This part seals a small power socket into the top of a motor housing, to IP67, for the motor's life.

What surrounds it:
- the socket's body, 21 × 5.8 mm with R1.5 corners, passes through the middle;
- below is a flat metal seat, whose opening for the body is 21.4 × 6.2 mm;
- above is the socket's flange, held exactly 0.8 mm over the seat by two ears;
- the nearest outer wall is 1.5 mm from the body.

The ears are thin plastic on two M2 screws, so the seal may push with no more than 80 N in all. The motor gets warm and may meet oil mist. The part is slipped over the body by hand before the socket goes in. Yearly need: 20,000.

The gap is fixed at 0.8 mm and the force is limited, so the seal has to be narrow and soft: NBR of 50 Shore A, which also stands oil.

It is a plain frame that fits the body's outline and is 0.9 mm wide. The opening's 0.2 mm of play lies under its inner edge, which leaves 0.7 mm on the metal. At 1.05 mm thick it is squeezed by 0.25 mm, or 24%. I expect about 60 N from that, to be tested.

Rubber changes shape but not volume. At the tightest place the section fills 0.9 × 1.05 / (1.5 × 0.8) = 79% of its room, so it can spread before it meets the wall.

A strip thicker than it is wide would lean and bulge under a cutting rule. I therefore press it in a closed mould, which gives square, even sides.

The model, in CadQuery:

```python
"""Power gasket."""

import cadquery as cq

POWER_BODY = (21, 5.8)
POWER_BODY_R = 1.5
POWER_GASKET_W = 0.9
POWER_GASKET_T = 1.05

outer = (
    cq.Workplane("XY")
    .rect(POWER_BODY[1] + 2 * POWER_GASKET_W, POWER_BODY[0] + 2 * POWER_GASKET_W)
    .extrude(POWER_GASKET_T)
    .edges("|Z")
    .fillet(POWER_BODY_R + POWER_GASKET_W)
)
inner = (
    cq.Workplane("XY")
    .rect(POWER_BODY[1], POWER_BODY[0])
    .extrude(POWER_GASKET_T)
    .edges("|Z")
    .fillet(POWER_BODY_R)
)

result = outer.cut(inner)
```
